Two spare air ports on a cylinder carry a small rail for its switches. Each needs a post that closes the port and holds one end of the rail. Heights run from the port's sealing face.

- Port: G1/4, drilled 11.8 mm, threaded from the face to 12.5 mm deep; flat sealing face 17 mm across, sunk up to 2.5 mm below its rim at the front port.
- Sealing washer: 13.3 x 16 x 0.5 mm, under the post.
- Rail: a flat underside at 7 mm, held by an M4 x 12 screw that reaches 7.1 mm into the post.
- The flat allows 8 mm from the screw's centre along the rail.
- Air in the port: 1.0 MPa, 1.72 MPa at proof. No leak through the post.
- Tightened with an ordinary spanner.
- 8,000 a year.

At 8,000 a year, a headed blank with a rolled thread wastes far less steel than turning a 16 mm bar down to a 12.3 mm shank. C10C is soft enough to form the hexagon in the header.

The 16 mm collar covers the sealing washer and fits the 17 mm face. It is 2.5 mm thick, which with the washer lifts the hexagon 0.5 mm above the front port's rim, so that a spanner clears it. Above it stands a 13 mm hexagon, whose corners reach 7.5 mm from the centre and stay under the rail's flat. With the 0.5 mm washer, the post is 6.5 mm high and puts its top at the 7 mm asked for.

The thread ends 9.4 mm below the collar, short of the port's last threads. The plain neck under the collar is 1.5 mm long, and its last 1 mm has to enter the port, whose thread crests stand at 11.8 mm. Left at the shank's 12.3 mm, it would be 0.5 mm too thick, and the post could jam before the collar clamps the washer. So the neck is turned down to 11.4 mm over its whole length before the thread is rolled, and passes the crests with 0.4 mm to spare.

The M4 hole is tapped 9 mm deep, enough for the screw. It is blind, with more than 4 mm of steel under the drill's point, so no air can follow the screw out.

The part in build123d (millimetres):

```python
"""Rail post. z = 0 is the underside of its collar, 0.5 mm above the port's sealing face. PORT_SEAT and RAIL_Z are heights from the cylinder's axis, to the sealing face and to the rail's middle."""

from math import radians, tan
from build123d import *

EDGE = 0.5  # lead-in chamfer
PORT_D = 13.157
PORT_SEAT = 34.5
RAIL_Z = 43.5
RAIL_T = 4
POST_COLLAR_D, POST_COLLAR_H, POST_HEX = 16, 2.5, 13
POST_THREAD_L, POST_TAPPED, POST_GASKET_T = 9.4, 9, 0.5
POST_H = RAIL_Z - RAIL_T / 2 - PORT_SEAT - POST_GASKET_T
POST_NECK = 11.4  # turned down from the 12.3 shank, to pass the port's thread crests at 11.8


def polygon(points, plane=Plane.XY):
    """A flat face through these corners."""
    return plane * Face(Wire.make_polygon([(a, b, 0) for a, b in points]))


def about_z(profile):
    """The half section of a round piece along Z, from (diameter, z) corners."""
    return polygon([(d / 2, z) for d, z in profile], Plane.XZ)


def stepped_hole(*steps, point=True):
    """A hole down from z = 0, in steps of (diameter, depth); the last ends in a 118 degree point."""
    profile, depth = [(0, 5)], -5
    for d, to in steps:
        profile += [(d, -depth), (d, -to)]
        depth = to
    profile.append((0, -depth - point * steps[-1][0] / 2 / tan(radians(59))))
    return Solid.revolve(about_z(profile), 360, Axis.Z)


def mouth(d, edge=EDGE):
    """The chamfer of a hole that runs down from z = 0."""
    return Solid.revolve(about_z([(0, 0), (d + 2 * edge, 0), (0, -d / 2 - edge)]), 360, Axis.Z)


def tapped_hole(d, pitch, depth):
    """A blind thread with a chamfer, drilled 1.5 pitches and 0.2 mm deeper."""
    return stepped_hole((d, depth), (round(d - pitch, 2), depth + 1.5 * pitch + 0.2)) + mouth(d)


with BuildPart() as post:
    revolve(about_z([(0, POST_COLLAR_H), (POST_COLLAR_D - 0.8, POST_COLLAR_H), (POST_COLLAR_D, POST_COLLAR_H - 0.4), (POST_COLLAR_D, 0), (POST_NECK, 0),
                     (POST_NECK, -1.5), (PORT_D, -1.5), (PORT_D, -POST_THREAD_L), (0, -POST_THREAD_L)]), Axis.Z)
    with BuildSketch(Plane.XY.offset(POST_COLLAR_H)):
        RegularPolygon(POST_HEX / 2, 6, major_radius=False)
    extrude(amount=POST_H - POST_COLLAR_H)
    with Locations((0, 0, POST_H)):
        add(tapped_hole(4, 0.7, POST_TAPPED), mode=Mode.SUBTRACT)

result = post.part
```
